A motor's 14 mm shaft sits in a hub with four springy fingers, and this part squeezes them so that the joint carries 8 N m with a good reserve. Heights run from the motor's face: the fingers are 16.98 mm outside, parted by 2 mm slits up to z 19, with a step at z 18.5 and a circlip at z 6.3 as stops; around them is a room 45 mm across; and the only access is a 9 mm hole from the -y side at x 12.5, z 12.5. While slack it must turn with the hub, so that the place where it is tightened can be brought to the hole, it runs at 3,000 rpm, and 400 are built each year.

One tangential screw is all that a key through a side hole can reach. So this is a 36 mm ring, 12 mm high, cut through on one side by a 1.5 mm slit, with an M5 screw across the slit 12.5 mm from the axis. At 9 N m the screw pulls with about 9 kN. The grip is estimated at 30 N m, nearly four times the need, and is to be tested.

The ring is turned from 42CrMo4, because tightening bends it opposite the slit; the stress is estimated at 390 MPa of the 450 allowed, also to be tested. The seat of the screw's head is open to the rim, and the head's corner stays 1.3 mm inside the room.

The top 2.5 mm of the bore is opened to 17.6 mm, which keeps the pressure off the stiff roots of the fingers. A 1.5 mm radial hole takes a pin that reaches into one of the hub's slits and turns the ring with it.

The model, in build123d:

```python
"""Locking ring. Its origin is on the hub's axis at the middle of the ring's height, 12.5 mm above the motor's face."""

import math
from build123d import *

CLEAR = {2: 2.4, 2.5: 2.9, 4: 4.5, 5: 5.5, 6: 6.6}  # ISO 273 clearance holes
HEAD_BORE = {4: 8, 5: 9, 6: 11}  # counterbores for ISO 4762 heads
EDGE = 0.5
SMALL_EDGE = 0.3
CLAMP_OFFSET = 12.5
COLLET_D = 17
LOCK_D = 36
LOCK_H = 12
LOCK_SLIT = 1.5
LOCK_SEAT = 8
LOCK_SCREW = 5
LOCK_RELIEF_D, LOCK_RELIEF_H = 17.6, 2.5  # keeps the ring off the roots of the collet's four fingers
LOCK_PIN_D = 1.5
UP = (Align.CENTER, Align.CENTER, Align.MIN)
LOCK_OUTSIDE = [(LOCK_D, -LOCK_H / 2, EDGE), (LOCK_D, LOCK_H / 2, EDGE)]
LOCK_INSIDE = [(COLLET_D, -LOCK_H / 2, EDGE), (COLLET_D, LOCK_H / 2 - LOCK_RELIEF_H - EDGE), (LOCK_RELIEF_D, LOCK_H / 2 - LOCK_RELIEF_H), (LOCK_RELIEF_D, LOCK_H / 2, SMALL_EDGE)]


def chamfered(corners):
    """The (radius, z) points of a closed contour, with its chamfers cut."""
    points = []
    for k, (d, z, *size) in enumerate(corners):
        if not size:
            points.append((d / 2, z))
            continue
        for other in (corners[k - 1], corners[(k + 1) % len(corners)]):
            dr, dz = (other[0] - d) / 2, other[1] - z
            share = size[0] / math.hypot(dr, dz)
            points.append((d / 2 + share * dr, z + share * dz))
    return points


def half_section(outside, inside=None):
    """The sketch that a turned piece is revolved from."""
    inside = inside or [(0, outside[0][1]), (0, outside[-1][1])]
    with BuildSketch(Plane.XZ) as sketch:
        Polygon(*chamfered([*outside, *inside[::-1]]), align=None)
    return sketch.sketch


def radial(angle, radius, z):
    """A place on a round face, with its z axis pointing outward."""
    return Rot(0, 0, angle) * Pos(radius, 0, z) * Rot(0, 90, 0)


with BuildPart() as ring:
    revolve(half_section(LOCK_OUTSIDE, LOCK_INSIDE), Axis.Z)
    Box(LOCK_D, LOCK_SLIT, LOCK_H, align=(Align.MIN, Align.CENTER, Align.CENTER), mode=Mode.SUBTRACT)
    with Locations(Location((CLAMP_OFFSET, 0, 0), (90, 0, 0))):
        Hole(LOCK_SCREW / 2)
        Cylinder(CLEAR[LOCK_SCREW] / 2, LOCK_D, align=UP, mode=Mode.SUBTRACT)
    # The seat of the screw's head is open to the rim.
    with BuildSketch(Plane.XZ.offset(LOCK_SEAT)):
        SlotCenterPoint((LOCK_D / 2, 0), (CLAMP_OFFSET, 0), HEAD_BORE[LOCK_SCREW])
    extrude(amount=LOCK_D / 2, mode=Mode.SUBTRACT)
    with Locations(radial(-90, LOCK_D / 2, 0)):
        Hole(LOCK_PIN_D / 2, LOCK_D / 2)

result = ring.part
```
